- Rear support of a cable cutter's output pinion; it also stops the moving blade's rim from being pushed sideways, and the tool's housing holds the drive by it.
- Datum: pinion axis, y toward the blade's pivot. The plate lies on a spacer 12.3 mm behind the fixed blade.
- Bearing bush: 16.06 mm outside, to be pressed in, in line with a bearing in the fixed blade.
- Two 5 mm dowels at (±13, -13) stand 5.7 mm above the spacer. Three M6 screws at (±20, 0) and (0, -20) go into the fixed blade.
- Housing: one M4 screw from behind at each of (±17, 12). Its wall lies about 8 mm behind the spacer.
- The rim's lowest point passes at y = 10.
- Load on the bush: 4.1 kN rated, 5.7 kN at overload, at 21° to the x axis and away from the blade's pivot. 3,000 a year.

The load on the bush acts 13 mm off the line of the dowels, so it also turns the plate. At overload one dowel thus takes 4.5 kN on 5 × 5.7 mm, or 160 N/mm², and the blade's rim may rub on the face. I choose 42CrMo4 plate, 7.94 mm thick, laser-cut and then machined and blackened. That fills the room up to the housing's wall, so the M6 heads are countersunk from behind.

The outline runs 8 mm outside all screws and dowels. Its upper edge thus reaches y = 20 and overlaps the rim by 10 mm, enough to guide it.

Alignment depends on this part. The 16 mm bush bore and the two 5.01 mm dowel holes are finished in one set-up, within a position zone of 0.012 mm, and the dowels are a push fit so that the plate can come off again. The M6 holes are 6.4 mm, so the screws only clamp. Two M4 threads take the housing's screws.

The model, in OpenSCAD:

```openscad
// Guide plate. Carries the output shaft's tail, keeps the blade's rim from being pushed aside, and is screwed to the shells.
//
// Drawn with its rear face on z = 0; the face that lies on the spacer is on top.

$fn = 96;

POSTS = [[20, 0], [-20, 0], [0, -20]];
POST_HOLE = 6.4;
GUIDE_T = 7.94;
GUIDE_EAR = 8;
BUSH_D = 16;
FIXINGS = [[17, 12], [-17, 12]];
FIXING = 4;
DOWELS = [[-13, -13], [13, -13]];
DOWEL_FIT = 5.01;

eps = 0.01;

// Cone for an ISO 10642 head, 0.1 under the face, pointing up.
module countersink(d) {
    translate([0, 0, -eps])
        cylinder(h = 0.62 * d + 0.1 + eps, r1 = 1.12 * d + 0.1 + eps, r2 = d / 2);
}

module holes(points, d) {
    for (p = points)
        translate(p)
            circle(d = d);
}

module plate() {
    linear_extrude(GUIDE_T)
        difference() {
            offset(r = GUIDE_EAR)
                polygon([
                    POSTS[0], FIXINGS[0], FIXINGS[1], POSTS[1],
                    DOWELS[0], POSTS[2], DOWELS[1]
                ]);
            circle(d = BUSH_D);
            holes(POSTS, POST_HOLE);
            holes(DOWELS, DOWEL_FIT);
            holes(FIXINGS, FIXING);
        }
}

module countersinks() {
    for (p = POSTS)
        translate(p)
            countersink(6);
}

difference() {
    plate();
    countersinks();
}
```
